Top wall of a band saw's lower wheel housing, under the tilting table. Datum: floor below the stand's middle, x right, y back, z up.

Column x -160, rear wall y -17, side wall (top z 903.5) x 247, door y -116. A wheel of 178 mm radius turns about (x 25, z 752). The tilted table reaches down to z 920 at x 247; its support fills x 133 to 225 down to 907.5.

The blade rises at x -153, y -92, entering from the front. The lower guide needs x 176 to 233 back to y -53, and to -36 left of x 196. Hood screws, M5: x 156, y -108.5 and -95.5. Door switch: M4 at x -93 and -62, y -92; key x -73, z 931.5.

Table load pulls the rear edge forward: 300 x 275 / 150 = 550 N. Sawdust; 1,500 a year.

The wheel wants a high deck and the table a low one, so the deck has a step. It is laser-cut from 2.5 mm S235, bent, welded into the frame and powder-coated.

The left part lies at 943 mm and clears the wheel by 10 mm. To pass under the tilted table, at 920 mm, it falls at 45 degrees from x 93 to 906 mm. From x 130 it is level under the table's support, still about 6 mm from the wheel.

At the column a 5 mm slit lets the blade in from the front. Behind it the opening widens to 15 mm for the running blade. A stepped opening takes the lower guide.

A 12 mm lip stiffens the high part's front edge; a notch in it passes the switch key. The hood's screws get weld nuts, as 2.5 mm holds only three M5 threads. The 550 N act in the sheet's own plane.

CAD program (build123d, mm):

```python
"""Lower deck."""

from math import radians, sin, tan
from build123d import *

CUT = Mode.SUBTRACT
CLEAR = {4: 4.5, 5: 5.5, 6: 6.6, 8: 9, 10: 11, 12: 13}  # clearance holes
PILOT = {4: 6, 5: 7, 6: 8, 8: 10.5}  # holes that centre DIN 929 weld nuts
WALL = 2.5
LIP = 14
LIP_Y = -115.5
BACK_IN = -17
COLUMN_X = -160
SIDE_X = 247
DECK_Z, STEP_Z, STEP_X = 943, 906, 130
CHANNEL_BACK = -70
INTERLOCK_X = -73
INTERLOCK_Y = -92
INTERLOCK_HOLES = (-20, 11)
WHEEL_D = 350
TYRE_T = 3
WHEEL_X = 25
BLADE_Y = -92
TYRE_R = WHEEL_D / 2 + TYRE_T
BLADE_T = 0.5
BLADE_X = WHEEL_X + TYRE_R + BLADE_T / 2
LOWER_GUARD_SCREWS = [(156, -108.5), (156, -95.5)]


def across(axis, a, b):
    """Sketch plane of a feature from a to b along an axis: x takes (y, z), y takes (x, z), z takes (x, y)."""
    if isinstance(axis, Plane):
        return axis.offset(a)
    return {"x": Plane.YZ.offset(a), "y": Plane.XZ.offset(-b), "z": Plane.XY.offset(a)}[axis]


def outline(plane, corners):
    """A closed sketch through corners (u, v) or (u, v, radius)."""
    points, ends = [Vector(c[0], c[1]) for c in corners], []
    with BuildSketch(plane, mode=Mode.PRIVATE) as sketch:
        with BuildLine():
            for k, (corner, p) in enumerate(zip(corners, points)):
                r = corner[2] if len(corner) > 2 else 0
                back, on = (points[k - 1] - p).normalized(), (points[(k + 1) % len(points)] - p).normalized()
                half = radians(back.get_angle(on)) / 2
                ends.append((p + back * (r / tan(half)), p + on * (r / tan(half))))
                if r:
                    ThreePointArc(ends[k][0], p + (back + on).normalized() * (r / sin(half) - r), ends[k][1])
            for k in range(len(ends)):
                if (ends[k - 1][1] - ends[k][0]).length > 1e-6:
                    Line(ends[k - 1][1], ends[k][0])
        make_face()
    return sketch.sketch


def prism(axis, corners, a, b, mode=Mode.ADD):
    plane = across(axis, a, b)
    extrude(outline(plane, corners), b - a, dir=plane.z_dir, mode=mode)


def block(x0, x1, y0, y1, z0, z1, mode=Mode.ADD):
    with Locations(((x0 + x1) / 2, (y0 + y1) / 2, (z0 + z1) / 2)):
        Box(abs(x1 - x0), abs(y1 - y0), abs(z1 - z0), mode=mode)


def circles(axis, places, d, a=0, b=0):
    with BuildSketch(across(axis, a, b)) as sketch:
        with Locations(*places):
            Circle(d / 2)
    return sketch.sketch


def rounds(axis, places, d, a, b, mode=Mode.ADD):
    extrude(circles(axis, places, d, a, b), b - a, mode=mode)


def drill(axis, places, d, a, b):
    rounds(axis, places, d, a, b, CUT)


def folded(path, t, r=None):
    """Section of a sheet that lies left of a path, bent with inside radius r (t, or the corner's own)."""
    points, near, far = [Vector(c[0], c[1]) for c in path], [], []
    ways = [(q - p).normalized() for p, q in zip(points, points[1:])]
    for k, p in enumerate(points):
        a, b = ways[max(k - 1, 0)], ways[min(k, len(ways) - 1)]
        q = p + Vector(-a.Y - b.Y, a.X + b.X) * (t / (1 + a.dot(b)))
        inside, hand = path[k][2] if len(path[k]) > 2 else r or t, a.cross(b).Z
        radii = (0, 0) if abs(hand) < 1e-9 else (inside + t, inside) if hand > 0 else (inside, inside + t)
        near.append((p.X, p.Y, radii[0]))
        far.append((q.X, q.Y, radii[1]))
    return near + far[::-1]


def roof(z, x0, x1, lip):
    """A top wall with its front lip, notched and drilled for a door switch."""
    prism("x", folded([(BACK_IN, z), (LIP_Y, z), (LIP_Y, z - lip)], WALL), x0, x1)
    side = [(15, z - lip - 1, 0), (15, z - lip, 0), (11, z - lip, 2), (11, z - 7, 2)]
    prism("y", [(INTERLOCK_X + 1 + i * x, h, r) for i in (1, -1) for x, h, r in side[::i]], LIP_Y, LIP_Y + WALL, CUT)
    drill("z", [(INTERLOCK_X + x, INTERLOCK_Y) for x in INTERLOCK_HOLES], CLEAR[4], z - WALL, z)


def deck_path():
    return [(SIDE_X, STEP_Z), (STEP_X, STEP_Z), (STEP_X - DECK_Z + STEP_Z, DECK_Z), (COLUMN_X, DECK_Z)]


knee = STEP_X - DECK_Z + STEP_Z - 12
with BuildPart() as p:
    roof(DECK_Z, COLUMN_X, knee, LIP - 2)
    prism("y", folded([*deck_path()[:-1], (knee, DECK_Z)], WALL), LIP_Y, BACK_IN)
    block(knee, knee + WALL, LIP_Y, LIP_Y + 2.5 * WALL, DECK_Z - WALL, DECK_Z, CUT)
    prism("z", [(COLUMN_X, LIP_Y), (SIDE_X, LIP_Y, 2 * WALL), (SIDE_X, BACK_IN), (COLUMN_X, BACK_IN)], STEP_Z - WALL, DECK_Z, Mode.INTERSECT)
    block(COLUMN_X, COLUMN_X + 5, LIP_Y, CHANNEL_BACK - 2, DECK_Z - LIP, DECK_Z, CUT)
    block(COLUMN_X, COLUMN_X + 15, LIP_Y + 8, CHANNEL_BACK - 2, DECK_Z - LIP, DECK_Z, CUT)
    for right, back in ((30, 39), (-7, 56)):  # room for the lower guide and for its thrust bearing's shaft
        block(BLADE_X - 27, BLADE_X + right, LIP_Y, BLADE_Y + back, STEP_Z - WALL, STEP_Z, CUT)
    drill("z", LOWER_GUARD_SCREWS, PILOT[5], STEP_Z - WALL, STEP_Z)

result = p.part
```
